- Closes the rear of a planet carrier in a robot joint, supports the planets' pins, and carries a magnet for angle sensing.
- Datum: the front face, which lies on three pillars within 39 mm. Their M2.5 threads are on a 29 mm circle at 60°, 180° and 300°.
- Three 6 mm pins reach 1.8 mm past the datum, on a 27 mm circle at 0°, 120° and 240°. Each brings up to 465 N. They are already fixed at their front ends.
- Hardened washers of 12 mm rub on the front face round the pins.
- The ring magnet, 37 mm bore, 41 mm outside, 3 mm long, has two poles and must start 0.8 mm behind the datum.
- A hub of 15 mm turns in the middle at five times the speed, and its 34 mm disc starts 2.5 mm behind the datum.
- 1,000 a year, in grease.

With another carrier's disc only 2.5 mm behind the datum, the plate is 2 mm thick and its screws are countersunk. That leaves 0.5 mm between the two.

7075-T6 is strong enough for the pins: 465 N on about 6 × 1.2 mm is some 65 MPa. It is also not magnetic, so it does not short the ring magnet's field as steel would.

The piece is turned from bar. The outside steps from 39 to 36.96 mm at 0.8 mm; the step locates the magnet, which is bonded on the 1.2 mm long seat.

The pin holes are reamed to 6.02 mm, so that the plate slides over pins already fixed at the other end. Chamfers at their mouths help to find all three at once. The 17 mm bore clears the turning hub by 1 mm a side.

The part in OpenSCAD (millimetres):

```openscad
// Output carrier plate.

$fn = 96;

SEAM = 0.2;
LEAD = 0.3;
CLEARANCE = 2.9;    // M2.5
SUNK_HEAD_D = 5.6;  // M2.5, ISO 10642
NEEDLE_BEARING = [6, 10, 8];  // HK 0608: its drawn cup is the needles' raceway
MODULE = 0.6;
SUN_TEETH = 18;
PLANET_TEETH = 27;
ORBIT_D = MODULE * (SUN_TEETH + PLANET_TEETH);
PLANETS = [0:120:240];
PILLARS = [60:120:300];
OUTPUT_FACE = 8;
OUTPUT_PIN_D = NEEDLE_BEARING[0];
PIN_MOUTH_D = OUTPUT_PIN_D + 2 * LEAD;
WASHER_T = 0.25;
END_PLAY = 0.2;
BOND = 0.04;
PIN_GUIDE_D = OUTPUT_PIN_D + 0.02;
Z_OUTPUT_FLOOR = 8.3;
Z_OUTPUT_PLATE = Z_OUTPUT_FLOOR + OUTPUT_FACE + 2 * WASHER_T + END_PLAY;
OUTPUT_PLATE_T = 2;
OUTPUT_PLATE_D = 39;
OUTPUT_PLATE_BORE = 17;
OUTPUT_SCREW_PCD = 29;
RING_MAGNET = [37, 41, 3];  // magnetised across its diameter
Z_RING_MAGNET = 17.8;
RING_MAGNET_SEAT_D = RING_MAGNET[0] - BOND;

eps = 0.01;

// A countersunk through hole along +z, its mouth at z = 0.
module drilled(d, depth, mouth) {
    rotate_extrude()
        polygon([
            [0, -eps],
            [mouth / 2, -eps],
            [mouth / 2, 0],
            [d / 2, (mouth - d) / 2],
            [d / 2, depth + eps],
            [0, depth + eps]
        ]);
}

module blank() {
    bore = OUTPUT_PLATE_BORE / 2;
    rim = OUTPUT_PLATE_D / 2;
    seat = RING_MAGNET_SEAT_D / 2;
    z_seat = Z_RING_MAGNET - Z_OUTPUT_PLATE;

    rotate_extrude($fn = 192)
        polygon([
            [bore, SEAM],
            [bore + SEAM, 0],
            [rim - SEAM, 0],
            [rim, SEAM],
            [rim, z_seat],
            [seat, z_seat],
            [seat, OUTPUT_PLATE_T - LEAD],
            [seat - LEAD, OUTPUT_PLATE_T],
            [bore + SEAM, OUTPUT_PLATE_T],
            [bore, OUTPUT_PLATE_T - SEAM]
        ]);
}

difference() {
    blank();

    // output pins
    for (a = PLANETS)
        rotate([0, 0, a])
            translate([ORBIT_D / 2, 0, 0])
                drilled(PIN_GUIDE_D, OUTPUT_PLATE_T, PIN_MOUTH_D);

    // pillar screws, sunk into the back
    for (a = PILLARS)
        rotate([0, 0, a])
            translate([OUTPUT_SCREW_PCD / 2, 0, OUTPUT_PLATE_T])
                mirror([0, 0, 1])
                    drilled(CLEARANCE, OUTPUT_PLATE_T, SUNK_HEAD_D);
}
```
